Between the two jaws of a gripper, the drive is open towards the workpiece. Design a lid for it, removable for service, flush with the housing's face. 3,000 a year, indoors, some dust, no load to speak of.

Take the centre of that face as origin, x along the jaws. The opening is a channel along x, 14.8 wide at the face; below the surface, grooves widen it to y ±10.6. The drive rises to 1.8 mm below the face. Each jaw has a raised part that comes in to x ±21.6 when closed. At x 0 an M5 threaded port enters from the front edge, y −21, to y −13.3; its crest comes within 1.5 mm of the face, and the metal around it must stay. Mounting holes 7.5 across lie at x ±26, y ±16.

Only 1.8 mm lies between the face and the drive at its highest, so I use 1.5 mm sheet and keep 0.3 clear. Stainless 304 needs no coating, and a flat outline like this is laser-cut, then drilled and countersunk in a jig.

In x the plate is 42 long, which leaves 0.6 mm to each closed jaw. In y it has to reach past the hidden grooves to find solid metal for its screws. It is therefore 32 wide at the ends, with four M2 screws at x ±16, y ±12.3, countersunk to lie flush.

The port is in the way at the middle. A recess 1.5 deep over it would just reach its thread, so the plate narrows to a waist 24 wide there, ending short of the port. I cut the waist on both sides; the plate then fits either way round. Corners are rounded to 3 mm, which a cutter can follow in the housing's recess.

CAD program (CadQuery, mm):

```python
"""Cover plate. Z runs outward from its underside, so the housing's face lies at z 1.5; x and y are the brief's."""

import cadquery as cq

PLATE_LENGTH, PLATE_WIDTH, PLATE_RADIUS = 42, 32, 3
PLATE_T = 1.5
WAIST_XS, WAIST_Y = (9, 4.5), 12  # leaves metal round the purge port
PLATE_SCREW_X, PLATE_SCREW_Y, PLATE_HOLE_D, PLATE_CSK_D = 16, 12.3, 2.5, 4.5


def four(x, y):
    return [(x, -y), (x, y), (-x, y), (-x, -y)]


PLATE_SIDE = [(PLATE_LENGTH / 2, PLATE_WIDTH / 2), (WAIST_XS[0], PLATE_WIDTH / 2), (WAIST_XS[1], WAIST_Y)]
PLATE_OUTLINE = [(sx * x, sy * y) for sx, sy in four(1, 1) for x, y in PLATE_SIDE[::sx * sy]]


plate = (
    cq.Workplane("XY")
    .polyline(PLATE_OUTLINE)
    .close()
    .extrude(PLATE_T)
    .edges("|Z")
    .fillet(PLATE_RADIUS)
    .faces(">Z")
    .workplane(origin=(0, 0, PLATE_T))
    .pushPoints(four(PLATE_SCREW_X, PLATE_SCREW_Y))
    .cskHole(PLATE_HOLE_D, PLATE_CSK_D, 90)
)

result = plate
```
